Design the servo's final gear and output. Its axis is the datum, z 0 at the gear deck.

- Bearings: 6x10x2.5 from z 1.7, its inner ring on a fixed post, 160 N; 6x10x3 from z 10.3, outer ring fixed, 170 N. Neither may be pressed on this part.
- Drive: pinion at 11 mm, 12 teeth, module 0.5, shift +0.35, z 3.6 to 8; ratio 32:12, 129 N.
- Arm: 25-tooth spline, 5.9 mm over teeth, M3 screw from the end at z 18.4; 1.03 N m and 62 N at z 21.2.
- Sensor: a nylon key, Ø5 with a flat 1.7 mm from the axis, 2.7 high, from z 4.35; at mid-travel the flat faces the drive pinion.
- Stop: Ø2x5 spring pin at radius 5.4, opposite the drive pinion at mid-travel, top z 9.95, 191 N.
- Clear a wheel below z 1.4 and one above z 8, which comes within 3.7 mm of the axis.

100,000 yearly.

Gear and shaft are one piece, so no joint has to carry 1.03 N m. The shape has teeth, a spline, a flatted pocket and an off-centre hole. Metal injection moulding forms them all together, where bar work would need many set-ups at 100,000 a year. The material is 42CrMo4, hardened and nickel plated.

The 32 teeth are 4 mm wide with a shift of -0.35. Below them a skirt 11.8 mm across houses the lower bearing, with 0.9 mm of wall. The shaft above starts as a 6.9 mm hub, which clears the upper wheel and ends 0.15 mm short of the upper bearing.

Only the two bearing seats are ground. They allow for plating and slide on the bearings, so assembly puts no press through the balls.

The flatted pocket takes the key in one position. The stop pin's hole is 2.7 mm deep, leaving 0.75 mm over the bearing pocket. The spline is 3.7 mm long and drafted, with 6 mm of M3 thread inside.

The model, in CadQuery:

```python
"""Output gear."""

from math import acos, cos, pi, radians, sin, sqrt, tan
import cadquery as cq

DRAFT = 0.5
SLIP = 0.05  # margin at the spline's foot and its bevelled tip
END_PLAY = 0.15  # over each gear stack and the output's shoulder, so that closing the case clamps nothing

PRESSURE_ANGLE, SHIFT, BACKLASH = 20, -0.35, 0.02
MODULE, TEETH, GEAR_Z0, GEAR_Z1 = 0.5, 32, 3.65, 7.65
PITCH_D = MODULE * TEETH
TIP_D = PITCH_D + 2 * MODULE * (1 + SHIFT)
ROOT_D = TIP_D - 4.5 * MODULE
SEAT_LEAD = 0.15
STOP_D = 2
STOP_R = 5.4
STOP_DEPTH = 2.7

UPPER_BORE, UPPER_Z = 6, 10.3
LOWER_OUTSIDE, LOWER_WIDTH, LOWER_Z = 10, 2.5, 1.7
RELIEF, RING_LAND, LEAD_IN = 0.15, 0.6, 0.3
HUB_D, HUB_TOP, SKIRT_D = 6.9, UPPER_Z - END_PLAY, 11.8
NICKEL = 0.003
SHAFT_D = UPPER_BORE - 0.006 - 2 * NICKEL  # g5 when plated
POCKET_D = LOWER_OUTSIDE + 0.004 + 2 * NICKEL  # H6 when plated
KEY_D, KEY_FLAT, KEY_H, KEY_CORNER, KEY_Z = 5, 1.7, 2.7, 0.5, LOWER_Z + LOWER_WIDTH + RELIEF
SPLINE_TEETH, SPLINE_D, SPLINE_ROOT, SPLINE_Z, SHAFT_TOP = 25, 5.9, 5.3, 14.7, 18.4
HORN_THREAD, HORN_PITCH, THREAD_DEPTH, THREAD_MOUTH, DRILL_DEPTH, DRILL_POINT = 3, 0.5, 6, 3.3, 7.5, 118


def lean(height, angle=DRAFT):
    """How far a drafted wall moves over its height."""
    return height * tan(radians(angle))


def polar(radius, angle):
    return radius * cos(angle), radius * sin(angle)


def half_tooth(diameter):
    """Half the angle that an involute tooth takes at a diameter."""
    alpha = radians(PRESSURE_ANGLE)
    there = acos(min(1, PITCH_D * cos(alpha) / diameter))
    thickness = MODULE * (pi / 2 + 2 * SHIFT * tan(alpha)) - BACKLASH
    return thickness / PITCH_D + tan(alpha) - alpha - tan(there) + there


def gear_plan(z):
    """Involute teeth with rounded roots, the first on +X."""
    start = max(ROOT_D + 0.7 * MODULE, PITCH_D * cos(radians(PRESSURE_ANGLE)))
    flank = [start + (TIP_D - start) * (k / 4) ** 1.5 for k in range(5)]
    step, foot = 2 * pi / TEETH, half_tooth(start)
    plan = cq.Workplane("XY", origin=(0, 0, z)).moveTo(*polar(start / 2, -foot))
    for a in (k * step for k in range(TEETH)):
        up, down = ([polar(d / 2, a + side * half_tooth(d)) for d in flank] for side in (-1, 1))
        plan = (
            plan.spline(up[1:], includeCurrent=True)
            .threePointArc(polar(TIP_D / 2, a), down[-1])
            .spline(down[-2::-1], includeCurrent=True)
            .threePointArc(polar(ROOT_D / 2, a + step / 2), polar(start / 2, a + step - foot))
        )
    return plan.close()


def spline_plan(z, play=0):
    """Corners of the output's serration, with flat crests and roots."""
    step = 2 * pi / SPLINE_TEETH
    corners = ((SPLINE_ROOT, -0.42), (SPLINE_D, -0.12), (SPLINE_D, 0.12), (SPLINE_ROOT, 0.42))
    return [cq.Vector(*polar((d + play) / 2, (k + t) * step), z) for k in range(SPLINE_TEETH) for d, t in corners]


def inset(points, distance, rise):
    """The corners of a polygon whose sides have moved inward, and up."""
    moved = []
    for a, b, c in zip(points[-1:] + points[:-1], points, points[1:] + points[:1]):
        n = cq.Vector(a.y - b.y, b.x - a.x, 0).normalized()
        m = cq.Vector(b.y - c.y, c.x - b.x, 0).normalized()
        moved.append(b + (n + m) * (distance / (1 + n.dot(m))) + cq.Vector(0, 0, rise))
    return moved


def spline(z):
    """The drafted spline from its foot at z; it has its nominal size halfway up."""
    length = SHAFT_TOP - SPLINE_Z
    foot = spline_plan(z, lean(length))
    top = inset(foot, lean(length), length)
    outlines = [foot, top]
    for k in range(len(foot)):
        outlines.append([foot[k - 1], foot[k], top[k], top[k - 1]])
    faces = [cq.Face.makeFromWires(cq.Wire.makePolygon(points, close=True)) for points in outlines]
    return cq.Workplane(obj=cq.Solid.makeSolid(cq.Shell.makeShell(faces)))


def output_body():
    """Gear, shaft and spline as they are moulded."""
    pocket_top = LOWER_Z + LOWER_WIDTH
    seat, pocket = SHAFT_D / 2, POCKET_D / 2
    shaft = (
        cq.Workplane("XZ")
        .polyline([
            (0, LOWER_Z), (SKIRT_D / 2, LOWER_Z), (SKIRT_D / 2, GEAR_Z1),
            (HUB_D / 2 + lean(HUB_TOP - GEAR_Z1), GEAR_Z1), (HUB_D / 2, HUB_TOP),
            (seat, HUB_TOP), (seat, SPLINE_Z - LEAD_IN), (SPLINE_D / 2 + SLIP / 2, SPLINE_Z), (0, SPLINE_Z),
        ])
        .close()
        .revolve(360, (0, 0, 0), (0, 1, 0))
    )
    bevel = cq.Solid.makeCone(SPLINE_ROOT / 2 + 4, SPLINE_ROOT / 2 - SLIP, 4, pnt=cq.Vector(0, 0, SHAFT_TOP - 4))
    body = gear_plan(GEAR_Z0).extrude(GEAR_Z1 - GEAR_Z0).union(shaft).union(spline(SPLINE_Z).intersect(bevel))

    # Pocket for the lower bearing, above it the one for the key, and the stop pin's hole
    land = POCKET_D / 2 - RING_LAND
    bearing_pocket = (
        cq.Workplane("XZ")
        .polyline([
            (0, LOWER_Z), (POCKET_D / 2 + LEAD_IN, LOWER_Z), (pocket, LOWER_Z + LEAD_IN),
            (pocket, pocket_top), (land, pocket_top), (land, KEY_Z), (0, KEY_Z),
        ])
        .close()
        .revolve(360, (0, 0, 0), (0, 1, 0))
    )
    half_flat = sqrt((KEY_D / 2) ** 2 - KEY_FLAT**2)
    key = (
        cq.Workplane("XY", origin=(0, 0, KEY_Z))
        .moveTo(KEY_FLAT, -half_flat)
        .lineTo(KEY_FLAT, half_flat)
        .threePointArc((-KEY_D / 2, 0), (KEY_FLAT, -half_flat))
        .close()
        .extrude(KEY_H)
        .edges("|Z")
        .fillet(KEY_CORNER)
    )
    return (
        body.cut(bearing_pocket)
        .cut(key)
        .edges(cq.selectors.BoxSelector((-3, -3, KEY_Z - 0.1), (3, 3, KEY_Z + 0.1), boundingbox=True))
        .chamfer(LEAD_IN)
        .copyWorkplane(cq.Workplane("XY", origin=(0, 0, GEAR_Z1)))
        .pushPoints([(-STOP_R, 0)])
        .cskHole(STOP_D, STOP_D + 2 * SEAT_LEAD, 90, STOP_DEPTH)
    )


def make_output_gear():
    """Gear and shaft in one. Origin: on its axis at the level of the deck."""
    r = (HORN_THREAD - HORN_PITCH) / 2
    drill_end = SHAFT_TOP - DRILL_DEPTH
    drill = (
        cq.Workplane("XZ")
        .polyline([(0, SHAFT_TOP), (r, SHAFT_TOP), (r, drill_end), (0, drill_end - r / tan(radians(DRILL_POINT / 2)))])
        .close()
        .revolve(360, (0, 0, 0), (0, 1, 0))
    )
    return (
        output_body()
        .copyWorkplane(cq.Workplane("XY", origin=(0, 0, SHAFT_TOP)))
        .pushPoints([(0, 0)])
        .cskHole(HORN_THREAD, THREAD_MOUTH, 90, THREAD_DEPTH)
        .cut(drill)
    )


result = make_output_gear()
```
